This is the loose half of a clamp that grips a hanger strap up to 4.8 mm thick and so helps to hold a busway plug-in unit; two a unit, 6,000 a year, in dry rooms. An M5 screw, parallel to the unit's flat end wall and 20 mm out from it, draws the jaw towards a fixed leg 40 mm wide that reaches 34 mm from the wall. That leg has two slots of 9.5 x 5.5 mm, 14.5 mm to one side of the screw and centred 14.5 and 26.5 mm from the wall, and the jaw's slots line up with them. The strap may bear anywhere on that depth, the jaw must neither turn with the screw nor tip, and it takes 140 N, half of the unit's weight and the stick's pull.

A flat plate on a single screw would spin while being tightened and tip when the strap bears outside the screw. I bend a heel down along the end wall to prevent both. It stands 0.3 mm off the wall, so the jaw slides freely, but any turning brings the heel's edge against the wall. When the strap bears outside the screw, the heel's lower end, 30 mm down, meets the wall and stops the tipping after about half a degree. It doesn't stop the opposite tipping, when the strap bears only between screw and wall, so the strap should reach past the screw. Where it doesn't, the jaw alone would tip about 5 degrees, until the screw jams in the hole. The fitter then lays an offcut of the strap, 8 mm wide, between the two legs and flush with their tips, which keeps the jaw level.

The gripping leg is 40 x 34 mm to match the fixed one. The hole is 5.3 mm, so the M5 screw passes through and pulls on the far side.

The part is S355 steel, 3.04 mm thick, laser cut with one bend. What bends it is the screw's pull: to hold 140 N by friction on the strap's two faces, at 0.15, takes 140 / (2 x 0.15) = 467 N. With the strap at the tip, 14 mm beyond the screw, the section across hole and slot would see 467 x 14 / 27.5 = 238 MPa in a jaw 2.28 mm thick, and DC01 may yield at 140 MPa. The screw is tightened 1 Nm beyond the drag of its locking patch. That pulls about 1,000 N and gives 1,000 x 14 / 48.9 = 286 MPa in the thicker jaw, below the 355 MPa yield.

The offcut takes part of the pull, so with it the screw is tightened 2 Nm beyond the drag. A strap close to the wall, 13.6 mm from the screw, then still gets at least 2,000 x 6 / (6 + 13.6) = 612 N. The jaw, now borne on both sides of the screw, sees at most 2,000 x 13.6 x 14 / (27.6 x 48.9) = 282 MPa. Without the offcut 2 Nm would bend it, so the fitting instructions must give both torques.

The fixed leg takes the same pull. I ask its designer for the same steel and thickness, for a weld nut in place of the clinch nut, as S355 is too hard to clinch into, and for a screw 16 mm long to reach through it.

The heel narrows from 40 to 20 mm, and the leg has two short slots beside the hole.

The model, in FreeCAD:

```python
"""Clamp jaw."""

import math

import FreeCAD as App
import Part
from FreeCAD import Vector

PLATE = 3.04  # S355, as the screw's pull would bend DC01
BAR = 4.76
PLAY = 0.3
CLAMP_WIDTH = 40
CLAMP_REACH = 34
CLAMP_SCREW = 20


def bent(heel, reach, width, thickness):
    """Strip bent from an upright leg into a level one; one thickness inside."""
    inner, outer = thickness, 2 * thickness
    y, z = -PLAY - outer, -outer
    diagonal = math.sqrt(0.5)

    def point(py, pz):
        return Vector(-width / 2, py, pz)

    def line(a, b):
        return Part.LineSegment(a, b).toShape()

    def bend(r):
        middle = point(y + r * diagonal, z + r * diagonal)
        return Part.Arc(point(y + r, z), middle, point(y, z + r)).toShape()

    section = Part.Wire([
        line(point(-PLAY, -heel), point(-PLAY, z)),
        bend(outer),
        line(point(y, 0), point(-reach, 0)),
        line(point(-reach, 0), point(-reach, -thickness)),
        line(point(-reach, -thickness), point(y, -thickness)),
        bend(inner),
        line(point(-PLAY - thickness, z), point(-PLAY - thickness, -heel)),
        line(point(-PLAY - thickness, -heel), point(-PLAY, -heel)),
    ])
    return Part.Face(section).extrude(Vector(width, 0, 0))


def piercing(wire):
    """Cutter that takes the outline out of the level leg."""
    return Part.Face(wire).translated(Vector(0, 0, -BAR)).extrude(Vector(0, 0, 2 * BAR))


def slot(x, y, length, width):
    """Outline of a slot along Y, centred on x, y."""
    r, h = width / 2, length / 2 - width / 2
    return Part.Wire([
        Part.LineSegment(Vector(x + r, y - h, 0), Vector(x + r, y + h, 0)).toShape(),
        Part.Arc(Vector(x + r, y + h, 0), Vector(x, y + h + r, 0), Vector(x - r, y + h, 0)).toShape(),
        Part.LineSegment(Vector(x - r, y + h, 0), Vector(x - r, y - h, 0)).toShape(),
        Part.Arc(Vector(x - r, y - h, 0), Vector(x, y - h - r, 0), Vector(x + r, y - h, 0)).toShape(),
    ])


def clamp_holes(screw_hole):
    screw = Part.Circle(Vector(0, -CLAMP_SCREW, 0), Vector(0, 0, 1), screw_hole / 2)
    return [
        piercing(slot(5.5 - CLAMP_WIDTH / 2, -14.5, 9.5, 5.5)),
        piercing(slot(5.5 - CLAMP_WIDTH / 2, -26.5, 9.5, 5.5)),
        piercing(Part.Wire(screw.toShape())),
    ]


side, heel = CLAMP_WIDTH / 2, 30
jaw = bent(heel, CLAMP_REACH, CLAMP_WIDTH, PLATE)

points = [(side, 0), (-side, 0), (-side, -12), (-10, -heel), (10, -heel), (side, -12), (side, 0)]
taper = Part.Face(Part.makePolygon([Vector(x, 0, z) for x, z in points]))
taper = taper.extrude(Vector(0, -CLAMP_REACH, 0))
corners = [e for e in taper.Edges
           if abs(e.CenterOfMass.z + heel) < 0.01 and abs(abs(e.CenterOfMass.x) - 10) < 0.01]
taper = taper.makeFillet(8, corners)
jaw = jaw.common(taper).removeSplitter()

corners = [e for e in jaw.Edges
           if abs(e.CenterOfMass.y + CLAMP_REACH) < 0.01 and abs(abs(e.CenterOfMass.x) - side) < 0.01]
jaw = jaw.makeFillet(4, corners)
jaw = jaw.cut(clamp_holes(5.3))

result = jaw
Part.show(result)
```
